We need the body of a pneumatic two-jaw gripper, 100 a year. Datum: centre of the mounting face, Z toward the jaws, X along their travel.
- Robot plate: M5 at (±32, ±16), 8 H7 seats on one diagonal; or M4 screws from the jaw side, sunk, through the same four holes.
- Sideways mounting: M5 screws through the body at X ±32, Z 22, with 8 mm centring sleeves pressed into the -Y face.
- Cover, 52 x 42 x 4.8, inner face at Z 5, M3 screws at (±16.5, ±18), over a 1.5 mm gasket of 52 x 40.
- Oval piston, 45.5 x 33.5, with O-ring, 8 mm stroke. Its hub must stop at Z 19.8, its rim reaches 22.8.
- Its 9.94 mm stem carries a wedge, 40 x 11.4, that sinks to Z 30.5.
- Two hardened jaws with T-feet 21.94 x 10.94 and necks 11.6 slide from Z 32; they end at X ±48 when closed and reach Z 48.6.
- M5 air fittings at X ±22.5, Z 11.
- 5 mm switches look up at the jaws at X ±43, each in a 7 mm slit bush that an M3 screw clamps from +Y at Z 28.7.
- Cover sheet, 34 x 26.6 x 0.8, on the jaw side at Z 49, M2 screws at (±12, ±11).

Air reaches 8 bar. A jaw presses up to 710 N on its floor and 510 N on a side wall. Stay within 110 x 50 x 55 mm.

Hardened jaws slide directly in this body, so I mill it from 7075-T6 bar and hard anodise it 25 µm, with the running faces polished. A separate liner would only add a joint.

The channel is 22 x 11 mm with a 12 mm mouth. That leaves 0.03 mm off each jaw face before the coat takes its share. The cylinder is a 46 x 34 mm oval, which leaves 4 mm walls in a 42 mm body.

A 16 mm boss hangs from the cylinder's ceiling to Z 19.8. It stops the piston and lengthens the stem's bore to 10.2 mm, enough to guide the wedge, with a groove for the stem's O-ring.

The base is only 76 mm long under a 96 mm guide block, so the switches stand beneath the overhangs, 25.5 mm up. The gasket gets a closed bed 1.15 mm deep, with the cover seated on the metal along its two long sides. Drilled 2.5 mm risers bring air to both sides of the piston.

CAD program (CadQuery, mm):

```python
"""Housing."""

import math
import cadquery as cq

DRILL_POINT = 140
LEAD_IN = 0.3
SEAL_RAMP = 30  # degrees of the lead-ins that an O-ring passes


class Bore:
    """A drilled hole, with the thread (size, depth) and the counterbore (diameter, depth) at its mouth."""

    def __init__(self, d, depth, tap=None, seat=None, lead=LEAD_IN):
        self.d = d
        self.depth = depth
        self.tap = tap
        self.seat = seat
        self.lead = lead


LENGTH, WIDTH, HEIGHT = 96, 42, 49
BASE_LENGTH, OVERHANG_Z = 76, 25.5
END_WIDTH, TOP_WIDTH = 29, 27
BEVEL_Z = HEIGHT - (WIDTH - TOP_WIDTH) / 2
MOUNT_X, MOUNT_Y, SIDE_MOUNT_Z = 32, 16, 22
SLEEVE_D = 8
SLEEVE_SEAT = 2
SLEEVE_TIGHT = 7.96
TOP_MOUNT = Bore(4.2, 28, seat=(8, 14), lead=0)
BASE_MOUNT = Bore(4.2, 23, tap=(5, 12))
BASE_MOUNT_SEATED = Bore(BASE_MOUNT.d, BASE_MOUNT.depth, tap=BASE_MOUNT.tap, seat=(SLEEVE_D, SLEEVE_SEAT))
SIDE_MOUNT = Bore(5.5, 22, seat=(9.5, 18))
BACK_MOUNT = Bore(5.5, 22, seat=(SLEEVE_TIGHT, SLEEVE_SEAT))
FLOOR_Z, GUIDE_WIDTH, GUIDE_HEIGHT, MOUTH_WIDTH = 32, 22, 11, 12
GUIDE_EDGE = 0.5  # chamfer of the channel's lips
STROKE = 8  # of the piston and of each jaw
OVAL_LENGTH, OVAL_WIDTH, OVAL_LEAD, CEILING_Z = 46, 34, 0.5, 23.5
GLAND_D = 16
STEM_D = 10
STEM_GROOVE_D = 12.4
STEM_GROOVE_WIDTH = 2
STEM_RING_Z = 23
WELL_LENGTH, WELL_R, WELL_Z = 46, 3.5, 30
PORT_X, PORT_Z = 22.5, 11
PORT = Bore(4.2, 8, tap=(5, 6.6))
RISER_Y, RISER_D = 14, 2.5
FEED_WIDTH, FEED_DEPTH = 3, 1.5
CRESCENT_D, CRESCENT_HEIGHT, CRESCENT_REACH = 13.5, 1.5, 4.5
COVER_LENGTH, COVER_THICK, COVER_GAP, COVER_SEAT_Z = 52, 4.8, 0.1, 5
COVER_SCREW_X, COVER_SCREW_Y = 16.5, 18
COVER_RECESS = 1.2
GASKET_ROOM = 1.15
GASKET_LAND = 2.5
GASKET_R = 3.2
BED_Z = COVER_SEAT_Z + GASKET_ROOM
COVER_CLEAR = Bore(3.4, COVER_THICK, lead=0)
COVER_TAP = Bore(2.5, 9.5, tap=(3, 8), seat=(COVER_CLEAR.d, GASKET_ROOM), lead=0)
PISTON_Z = COVER_SEAT_Z - COVER_RECESS
PISTON_THICK = 11
DISH_DEPTH = 3
GLAND_Z = PISTON_Z + PISTON_THICK - DISH_DEPTH + STROKE
SHEET_SCREW_X = 12
SHEET_SCREW_Y = 11
SHEET_TAP = Bore(1.6, 4.6, tap=(2, 3.9), lead=0)
SWITCH_X = 43
BUSH_D = 7
BUSH_SEAT = Bore(5.5, FLOOR_Z - OVERHANG_Z, seat=(BUSH_D, 5.5))
CLAMP_Z = 28.7
CLAMP_TAP = Bore(2.5, 20, tap=(3, 19), seat=(4.5, 12), lead=0)
SIDES = (1, -1)
Y = cq.Vector(0, 1, 0)
Z = cq.Vector(0, 0, 1)
ON_BASE = (True, True, False)


def facing(point, normal):
    """A place whose own Z points along normal."""
    return cq.Location(cq.Plane(origin=point, normal=normal))


def corners(x, y):
    return [(x, y), (-x, y), (-x, -y), (x, -y)]


def level(z):
    """A horizontal workplane at height z."""
    return cq.Workplane("XY", origin=(0, 0, z))


def turned(profile):
    """A solid of revolution about Z through (radius, z)."""
    return cq.Workplane("XZ").polyline(profile).close().revolve(360, (0, 0, 0), (0, 1, 0))


def drill(body, bore, points, normal):
    """Cuts a Bore into the body at each point of a face that looks along normal."""
    steps = [s for s in (bore.seat, bore.tap) if s]
    if not steps or bore.depth > steps[-1][1]:
        steps.append((bore.d, bore.depth))
    profile, z = [(0, 0)], -bore.lead
    if bore.lead:
        profile.append((steps[0][0] / 2 + bore.lead, 0))
    for d, depth in steps:
        profile += [(d / 2, z), (d / 2, -depth)]
        z = -depth
    profile.append((0, z - bore.d / 2 / math.tan(math.radians(DRILL_POINT / 2))))
    cutter = turned(profile).val()
    for p in points:
        body = body.cut(cq.Workplane(obj=cutter.moved(facing(p, normal))))
    return body


def oval(grow, z):
    """The cylinder's outline, larger by grow all round."""
    return level(z).slot2D(OVAL_LENGTH + 2 * grow, OVAL_WIDTH + 2 * grow)


def ramp(rise):
    """The length of an O-ring's lead-in."""
    return rise / math.tan(math.radians(SEAL_RAMP))


def rounded_block(length, width, radius, z, height):
    """A block on height z with rounded upright edges."""
    return level(z).rect(length, width).extrude(height).edges("|Z").fillet(radius)


def gasket_bed(grow, z, height):
    """The room within the gasket's outer edge, larger by grow all round."""
    block = rounded_block(COVER_LENGTH + 2 * grow, 2 * (COVER_SCREW_Y + grow), GASKET_R + grow, z, height)
    # Only the flanks of the oval stand out from the block
    flanks = oval(OVAL_LEAD + GASKET_LAND + grow, z).extrude(height).intersect(
        cq.Workplane().box(COVER_LENGTH - 2 * GASKET_R, WIDTH, HEIGHT))
    return block.union(flanks)


def both_sides(side):
    """The points of one side and of its mirror image."""
    return side + [(-u, v) for u, v in reversed(side)]


CHANNEL_SIDE = [(GUIDE_WIDTH / 2, 0), (GUIDE_WIDTH / 2, GUIDE_HEIGHT), (MOUTH_WIDTH / 2 + GUIDE_EDGE, GUIDE_HEIGHT),
                (MOUTH_WIDTH / 2, GUIDE_HEIGHT + GUIDE_EDGE), (MOUTH_WIDTH / 2, HEIGHT - FLOOR_Z)]


def toward_riser(side_x, side_y, beyond):
    """The point that lies so far beyond the cylinder wall, on the radius to an air riser."""
    centre = cq.Vector(side_x * (OVAL_LENGTH - OVAL_WIDTH) / 2, 0, 0)
    radius = cq.Vector(side_x * PORT_X, side_y * RISER_Y, 0) - centre
    point = centre + radius.normalized() * (OVAL_WIDTH / 2 + beyond)
    return point.x, point.y


HOUSING_PLAN = [(s * x / 2, s * y / 2) for s in SIDES for x, y in
                ((BASE_LENGTH, -WIDTH), (LENGTH, -END_WIDTH), (LENGTH, END_WIDTH), (BASE_LENGTH, WIDTH))]
OPEN_RISER = Bore(RISER_D, PORT_Z - COVER_SEAT_Z, lead=0)
CLOSE_RISER = Bore(RISER_D, CEILING_Z - COVER_SEAT_Z, lead=0)

part = cq.Workplane("XY").polyline(HOUSING_PLAN).close().extrude(HEIGHT)
for s in SIDES:
    bevel = [(s * WIDTH / 2, BEVEL_Z), (s * WIDTH / 2, HEIGHT), (s * TOP_WIDTH / 2, HEIGHT)]
    part = part.cut(cq.Workplane("YZ").polyline(bevel).close().extrude(LENGTH / 2, both=True))
    part = part.cut(
        cq.Workplane("XY")
        .box((LENGTH - BASE_LENGTH) / 2, WIDTH, OVERHANG_Z, centered=ON_BASE)
        .translate((s * (LENGTH + BASE_LENGTH) / 4, 0, 0))
    )
part = part.cut(cq.Workplane("XY").box(COVER_LENGTH + 2 * COVER_GAP, WIDTH, COVER_SEAT_Z, centered=ON_BASE))

# Gasket bed and cylinder, with the gland that guides the stem and stops the piston
part = (
    part.cut(gasket_bed(COVER_GAP, COVER_SEAT_Z, GASKET_ROOM))
    .cut(oval(0, COVER_SEAT_Z).extrude(CEILING_Z - COVER_SEAT_Z))
    .cut(oval(OVAL_LEAD, BED_Z).extrude(ramp(OVAL_LEAD), taper=SEAL_RAMP))
    .union(level(GLAND_Z).circle(GLAND_D / 2).extrude(CEILING_Z - GLAND_Z))
)

# Jaw channel, and the well that the wedge sinks into
channel = (
    cq.Workplane("YZ", origin=(0, 0, FLOOR_Z))
    .polyline(both_sides(CHANNEL_SIDE)).close()
    .extrude(LENGTH / 2, both=True)
)
part = part.cut(channel).cut(rounded_block(WELL_LENGTH, MOUTH_WIDTH, WELL_R, WELL_Z, FLOOR_Z - WELL_Z))
part = drill(part, Bore(STEM_D, WELL_Z - GLAND_Z), [(0, 0, WELL_Z)], Z)
part = part.cut(
    level(STEM_RING_Z - STEM_GROOVE_WIDTH / 2).circle(STEM_GROOVE_D / 2).extrude(STEM_GROOVE_WIDTH)
)

# Air: ports, risers, feeds under the piston and crescents above it
for s in SIDES:
    part = drill(part, PORT, [(x, s * WIDTH / 2, PORT_Z) for x in (PORT_X, -PORT_X)], Y * s)
    part = drill(part, OPEN_RISER, [(-PORT_X, s * RISER_Y, COVER_SEAT_Z)], -Z)
    part = drill(part, CLOSE_RISER, [(PORT_X, s * RISER_Y, COVER_SEAT_Z)], -Z)
    riser, inside = (-PORT_X, s * RISER_Y), toward_riser(-1, s, -FEED_WIDTH)
    run_x, run_y = inside[0] - riser[0], inside[1] - riser[1]
    feed = (
        level(BED_Z)
        .pushPoints([(riser[0] + run_x / 2, riser[1] + run_y / 2)])
        .slot2D(math.hypot(run_x, run_y) + FEED_WIDTH, FEED_WIDTH, math.degrees(math.atan2(run_y, run_x)))
        .extrude(FEED_DEPTH)
    )
    crescent = (
        level(CEILING_Z - CRESCENT_HEIGHT)
        .pushPoints([toward_riser(1, s, CRESCENT_REACH - CRESCENT_D / 2)])
        .circle(CRESCENT_D / 2)
        .extrude(CRESCENT_HEIGHT)
    )
    part = part.cut(feed).cut(crescent)

# Mounting from the base, from the jaw side and across
part = drill(part, TOP_MOUNT, [(x, y, HEIGHT) for x, y in corners(MOUNT_X, MOUNT_Y)], Z)
part = drill(part, BASE_MOUNT_SEATED, [(s * MOUNT_X, s * MOUNT_Y, 0) for s in SIDES], -Z)
part = drill(part, BASE_MOUNT, [(s * MOUNT_X, -s * MOUNT_Y, 0) for s in SIDES], -Z)
part = drill(part, SIDE_MOUNT, [(s * MOUNT_X, WIDTH / 2, SIDE_MOUNT_Z) for s in SIDES], Y)
part = drill(part, BACK_MOUNT, [(s * MOUNT_X, -WIDTH / 2, SIDE_MOUNT_Z) for s in SIDES], -Y)

# Covers and switch brackets
part = drill(part, COVER_TAP, [(x, y, COVER_SEAT_Z) for x, y in corners(COVER_SCREW_X, COVER_SCREW_Y)], -Z)
part = drill(part, SHEET_TAP, [(x, y, HEIGHT) for x, y in corners(SHEET_SCREW_X, SHEET_SCREW_Y)], Z)
part = drill(part, BUSH_SEAT, [(s * SWITCH_X, 0, OVERHANG_Z) for s in SIDES], -Z)
part = drill(part, CLAMP_TAP, [(s * SWITCH_X, WIDTH / 2, CLAMP_Z) for s in SIDES], Y)

result = part
```
